The good hand, here the left, wears a light glove that tells a rehabilitation machine when it makes a fist. This part is one of its short fingers, which leaves the fingertip bare for feeling and gripping.

The glove's body ends at the knuckles in a plane square to the hand. Four fingers are sewn to that edge, 21.2 mm apart from middle to middle, and must not overlap. Take the middle of one finger's place on the edge as datum: the relaxed finger leaves it bent 33° toward the palm and 6° to the side, away from the thumb.

Adult fingers are roughly 60 to 70 mm round, and one size has to serve. The wearer closes the hand hundreds of times a session, so the part must give at the knuckle and let sweat out. There is no other load than pulling the glove on. Output is 80,000 a year.

Stretch knit 1 mm thick lets one size fit the range: the tube is 63 mm round inside and gives for larger fingers. Its section is a rounded square, 21 mm wide outside, so neighbours at 21.2 mm just clear each other.

The blank is cut flat on a steel-rule die and closed by a single seam along the palm side, away from the knuckle.

The rear edge is mitred by 33°, with a slight slant for the 6° sideways lean. The stall is 27 mm long on its axis, but about 33.5 mm on the back and 20.5 mm on the palm side. It therefore lies smooth on a relaxed, bent finger and does not bunch in the palm.

Three holes of 3 mm, 8 mm apart along the back, let out sweat.

The part in CadQuery (millimetres):

```python
"""Finger stall.

The origin is the middle of the finger's place on the glove's edge. The axes follow the bent finger, not the hand:
x runs toward the fingertip, y away from the thumb, z out of the finger's back.
"""

import math
import cadquery as cq

KNIT_T = 1
STALL_L = 27
STALL_BEND = 33
STALL_LEAN = 6
STALL_HOLES = (3, 11, 19)
STALL_ROUND = (4, 8, 4, 8)  # 63 round inside
SEAM = 0.05  # each edge's distance from the middle of the palm side

back, back_r, side, pad_r = STALL_ROUND
level = (back_r + side + pad_r) / 2
half = back / 2 + back_r


def rear(y, z):
    """The mitre to the knuckles, at the fabric's middle."""
    bend, lean = math.tan(math.radians(STALL_BEND)), math.tan(math.radians(STALL_LEAN))
    return -z * bend + y * lean / math.cos(math.radians(STALL_BEND))


def flat_strip(z, y1, y2):
    """The outline of a strip across the finger, from y1 to y2."""
    return (
        cq.Workplane("XY", origin=(0, 0, z))
        .polyline([(rear(y1, z), y1), (STALL_L, y1), (STALL_L, y2), (rear(y2, z), y2)])
        .close()
    )


def side_strip(y, z1, z2):
    """A strip down the finger's side, from z1 to z2."""
    return (
        cq.Workplane("XZ", origin=(0, y, 0))
        .polyline([(rear(y, z1), z1), (STALL_L, z1), (STALL_L, z2), (rear(y, z2), z2)])
        .close()
        .extrude(KNIT_T / 2, both=True)
    )


def roll(way, y, z, radius, start):
    """A quarter roll of the fabric about (y, z), cut square to its surface."""
    ribs = []
    for k in range(7):
        angle = math.radians(start + 90 * k / 6)
        across, up = way * math.sin(angle), math.cos(angle)
        x = rear(way * y + radius * across, z + radius * up)
        inner, outer = radius - KNIT_T / 2, radius + KNIT_T / 2
        ribs.append(cq.Wire.makePolygon(
            [
                cq.Vector(u, way * y + r * across, z + r * up)
                for u, r in ((x, inner), (STALL_L, inner), (STALL_L, outer), (x, outer))
            ],
            close=True,
        ))
    return cq.Solid.makeLoft(ribs)


# back of the finger, with its holes
stall = (
    flat_strip(level, -back / 2, back / 2)
    .pushPoints([(x, 0) for x in STALL_HOLES])
    .circle(3 / 2)
    .extrude(KNIT_T / 2, both=True)
)

# both sides, down to the seam
sides = cq.Workplane("XY")
for way in (1, -1):
    sides.add(roll(way, back / 2, level - back_r, back_r, 0))
    sides.add(side_strip(way * half, level - back_r, pad_r - level))
    sides.add(roll(way, half - pad_r, pad_r - level, pad_r, 90))
    sides.add(flat_strip(-level, way * (half - pad_r), way * SEAM).extrude(KNIT_T / 2, both=True))

result = stall.union(sides, tol=1e-4)
```
